A drone's elevator is made in two lengths on each side. You have the outer one: two per aircraft, 300 a year, preferably one piece for both sides.

Datum is the hinge line at the control horn, which is on the inner length. Yours starts at 40 and ends at 212.5, next to the tailplane's fixed end. The trailing edge is 41 behind the hinge line. A closing wall lies 8.2 ahead of that line, and the surface swings ±25° in front of it. The tailplane's skins reach past the wall to 3.5 ahead of the line, their inner faces 4.5 above and below it.

The inner length ends in a hollow spigot, 12 long, that lies 0.95 inside the common outline. All the control torque passes through it, about 0.05 N m.

Hinges at 80 and 180 have a fork, 8 wide, that stays with the tailplane. The surface slides ±1.5 past it as temperature changes. Each moving arm is 4.5 thick and reaches 17 behind the hinge line. Keep it light: it hangs behind its hinge.

Weight behind a hinge invites flutter, so I make this a hollow shell with a 0.8 wall. Sintered PA12 allows that, with solid seats only where the hinges need them. The air load here is a few newtons.

The nose is a 5.1 radius about the hinge line. It turns without changing its gap to the wall, which stays 3.1, or to the edges of the skins, which stays 0.6. Flat faces run from there to a trailing edge 1.2 thick, and the last 6.4 mm are solid.

Each hinge gets a slot 11.6 wide. The 8 mm fork with 1.5 of travel each way needs 11, so 0.3 is left at either end. Behind the slot a 4.7 hole, which ends 17.2 behind the hinge line, takes the moving arm in glue.

The inner end is open. The spigot enters it with 0.15 for adhesive, and the powder leaves by it. The outer end is closed by 1.2. The section is the same above and below, so the piece turned over fits the other side.

The model, in build123d:

```python
"""Outer elevator."""

import math
from collections import namedtuple
from build123d import *

SKIN = 1  # wing, tailplane and fins
SEAM = 0.05  # half the gap between the two lengths of a surface, which are bonded
HALF_SPAN = 1750
WING_Z, INCIDENCE, DIHEDRAL = 373, 3, 0.7
ROOT_CHORD, TIP_CHORD, TIP_SWEEP = 335, 212, 55
BOOM_X, STUB_HALF = 505, 38  # each boom carries a short length of wing
JOINT_OUT = BOOM_X + STUB_HALF
AILERON_X = 940
TIP_X = 1682
SPIGOT = 12
BOOM_Z = 315
FIN_LEAN = 10.5
FIN_SWEEP = 27.5
FIN_LE = 1000
FIN_CHORD = 190
RUDDER_FOOT = 42
RUDDER_TOP = 228
TAIL_Z = 571
TAIL_LE = 1131
TAIL_CHORD = 170
TAIL_HALF = 410
Flap = namedtuple("Flap", "chord nose shroud lever")  # hinge to trailing edge, nose radius, skin's edge ahead of the hinge, horn length
AILERON, TAIL_FLAP = Flap(50, 7.2, 4, 22), Flap(41, 5.1, 3.5, 20)
RUDDER_FLAP = TAIL_FLAP._replace(lever=27)
AILERON_HORN, AILERON_Z, ELEVATOR_HORN, RUDDER_HORN = 1262, 5.4, 196, 121
POINT_D = 4.5
POINT_ARM = 17
FLAP_WALL, FLAP_END, FLAP_GAP, AILERON_GAP, POINT_SLOT = 0.8, 1.2, 1.5, 2, (5.2, 3.2)
SLIDE = 1.5
HINGE_PIN = (2, 8)
HORN_SCREW = (6.5, 18)
Servo = namedtuple("Servo", "long wide high ears axis z pitch rows hole screw pilot")  # case sizes; z: its middle in the hinge frame; the holes in its ears, their screws and pilot holes
STANDARD_SERVO = Servo(40.4, 20, 36.7, 54.5, 10.1, 1.1, 49.5, (-5, 5), 4.4, 3.5, 2.8)  # the standard hobby servo: four holes of 4.4 on 49.5 x 10
TAIL_SERVO = Servo(30, 14, 33, 42, 7.5, -0.7, 37.6, (0,), 2.3, 2.2, 1.7)
SERVOS = dict(aileron=STANDARD_SERVO, rudder=TAIL_SERVO._replace(z=-1.2), elevator=TAIL_SERVO)
WING = Pos(0, 0, WING_Z) * Rot(-INCIDENCE, 0, 0)
OUTER = WING * Pos(JOINT_OUT, 0, 0) * Rot(0, -DIHEDRAL, 0) * Pos(-JOINT_OUT, 0, 0)
BOOM_AXIS = Pos(BOOM_X, 0, BOOM_Z)
FIN = BOOM_AXIS * Rot(0, -FIN_LEAN, 0)
TAIL = Pos(0, 0, TAIL_Z)
BIG = 2000


def slab(x=(-BIG, BIG), y=(-BIG, BIG), z=(-BIG, BIG)):
    """A box between pairs of limits."""
    return Solid.make_box(abs(x[1] - x[0]), abs(y[1] - y[0]), abs(z[1] - z[0]), Plane((min(x), min(y), min(z))))


def about(middle, half):
    return middle - half, middle + half


def rod(d, start, way, long):
    return Solid.make_cylinder(d / 2, long, Plane(start, z_dir=way))


def across(x, y=0.0, z=0.0):
    """The plane of a rib at x, with its origin at y."""
    return Plane((x, y, z), x_dir=(0, 1, 0), z_dir=(1, 0, 0))


def twin(place, symmetric="x"):
    """The mirrored place on the right side, for a piece that is symmetric across its own x, y or z (or that is mirrored in x)."""
    plane = Plane(place)
    flip = lambda v, sign=1: Vector(-v.X, v.Y, v.Z) * sign
    return Location(Plane(flip(plane.origin), x_dir=flip(plane.x_dir, -1 if symmetric == "x" else 1), z_dir=flip(plane.z_dir, -1 if symmetric == "z" else 1)))


def chord(x):
    return ROOT_CHORD + (TIP_CHORD - ROOT_CHORD) * abs(x) / HALF_SPAN


def nose(x):
    return SKIN + TIP_SWEEP * abs(x) / HALF_SPAN


def fin_nose(h):
    return FIN_LE + h * math.tan(math.radians(FIN_SWEEP))


def aileron_hinge(x):
    return Vector(x, nose(x) + chord(x) + SKIN - AILERON.chord, AILERON_Z)


AILERON_SWEEP = math.degrees(math.atan((aileron_hinge(0).Y - aileron_hinge(HALF_SPAN).Y) / HALF_SPAN))
AILERON_DROOP = math.degrees(math.atan(AILERON_Z / AILERON.chord))
AILERON_IN_WING = Pos(aileron_hinge(AILERON_HORN)) * Rot(0, 0, -AILERON_SWEEP)
ELEVATOR_IN_TAIL = Pos(ELEVATOR_HORN, TAIL_LE + TAIL_CHORD + SKIN - TAIL_FLAP.chord, 0)
RUDDER_IN_FIN = Pos(0, fin_nose(RUDDER_HORN) + FIN_CHORD + SKIN - TAIL_FLAP.chord / math.cos(math.radians(FIN_SWEEP)), RUDDER_HORN) * Rot(-FIN_SWEEP, 0, 0) * Rot(0, -90, 0)  # in the right fin


class Control(namedtuple("Control", "hinge flap servo span splice mitres fixed sliding droop screw")):
    """span, splice, and the fixed and the sliding hinge points: along the hinge; screw: the horn screws' length."""

    @property
    def points(self):
        return self.fixed + self.sliding


def along_rudder(h):
    return (h - RUDDER_HORN) / math.cos(math.radians(FIN_SWEEP))


CONTROLS = dict(
    aileron=Control(OUTER * AILERON_IN_WING, AILERON, SERVOS["aileron"], (AILERON_X + AILERON_GAP - AILERON_HORN, TIP_X - AILERON_GAP - AILERON_HORN), 42, (-AILERON_SWEEP, -AILERON_SWEEP), (-40,), (-280, 110, 380), AILERON_DROOP, 16),
    elevator=Control(TAIL * ELEVATOR_IN_TAIL, TAIL_FLAP, SERVOS["elevator"], (FLAP_GAP / 2 - ELEVATOR_HORN, TAIL_HALF - FLAP_GAP - ELEVATOR_HORN), 40, (0, 0), (-30,), (-160, 80, 180), 0, 13),
    rudder=Control(twin(FIN) * RUDDER_IN_FIN, RUDDER_FLAP, SERVOS["rudder"], (along_rudder(RUDDER_FOOT), along_rudder(RUDDER_TOP)), None, (0, FIN_SWEEP), (-62, 87), (), 0, 13))


def flap_taper(flap):
    """The angle of a surface's faces; its trailing edge is 1.2 thick."""
    return math.asin(flap.nose / math.hypot(flap.chord, 0.6)) - math.atan2(0.6, flap.chord)


def flap_half(flap, y, inset=0.0):
    return (flap.nose - inset - y * math.sin(flap_taper(flap))) / math.cos(flap_taper(flap))


def flap_length(flap, xs, inset=0.0):
    """A length of a surface, or of the room inside its wall, which leaves the trailing edge solid."""
    r, a = flap.nose - inset, flap_taper(flap)
    end = (r - 0.5) / math.sin(a) if inset else flap.chord
    with BuildPart() as length:
        with BuildSketch(across(xs[0])):
            with BuildLine():
                arc = ThreePointArc((r * math.sin(a), r * math.cos(a)), (-r, 0), (r * math.sin(a), -r * math.cos(a)))
                Polyline(arc @ 1, (end, -flap_half(flap, end, inset)), (end, flap_half(flap, end, inset)), arc @ 0)
            make_face()
        extrude(amount=xs[1] - xs[0], dir=(1, 0, 0))
    return length.part


def horn_holes():
    return [(2.4, (x, HORN_SCREW[1], 8), (0, 0, -1), 16) for x in about(0, HORN_SCREW[0])]


def make_flap(control):
    """A hollow aileron, elevator or rudder with closed ends, and solid seats for its hinge points and its horn."""
    flap, (wide, deep) = control.flap, POINT_SLOT
    beyond = lambda wall: [Pos(x - way * wall, 0, 0) * Rot(0, 0, -mitre) * slab(x=(0, way * 100)) for x, mitre, way in zip(control.span, control.mitres, (-1, 1))]
    rough = control.span[0] - 30, control.span[1] + 30
    slots = lambda wall: [slab(about(x, (HINGE_PIN[1] / 2 + SLIDE + 0.3 if x in control.sliding else wide / 2) + wall), (-20, deep + wall)) for x in control.points]
    with BuildPart() as room:
        add(flap_length(flap, rough, FLAP_WALL))
        add([*beyond(FLAP_END), *slots(FLAP_END), slab(about(0, HORN_SCREW[0] + 4), about(HORN_SCREW[1], 5)), *(slab(about(x, wide / 2 + FLAP_END), (-20, POINT_ARM + FLAP_END)) for x in control.points)], mode=Mode.SUBTRACT)
    with BuildPart() as surface:
        add(flap_length(flap, rough))
        add([*beyond(0), room.part], mode=Mode.SUBTRACT)
        add([*slots(0), *(rod(POINT_D + 0.2, (x, 0, 0), (0, 1, 0), POINT_ARM + 0.2) for x in control.points)], mode=Mode.SUBTRACT)
        add([rod(*hole) for hole in horn_holes()], mode=Mode.SUBTRACT)
        if control.splice is None:
            add([rod(4, (control.span[0], y, 0), (1, 0, 0), 3) for y in (0, 8)], mode=Mode.SUBTRACT)  # powder and water leave by the rudder's foot
    return surface.part


def make_flap_half(control, way):
    """The inner (-1) or outer (1) half of a surface; the inner one's spigot is bonded into the outer one."""
    x = control.splice  # ailerons and elevators are longer than the sintering chamber
    with BuildPart() as half:
        add(make_flap(control) & slab(x=(x + way * SEAM, way * BIG)))
        if way < 0:
            add([flap_length(control.flap, (x - 3, x - SEAM), FLAP_WALL / 2), flap_length(control.flap, (x - SEAM, x + SPIGOT), FLAP_WALL + 0.15)])
            add(flap_length(control.flap, (x - 3, x + SPIGOT), 2 * FLAP_WALL + 0.15), mode=Mode.SUBTRACT)
    return half.part


AILERONS, ELEVATORS, RUDDERS = CONTROLS.values()
inner_aileron, outer_aileron, inner_elevator, outer_elevator, rudder = *(make_flap_half(c, way) for c in (AILERONS, ELEVATORS) for way in (-1, 1)), make_flap(RUDDERS)

result = outer_elevator
```
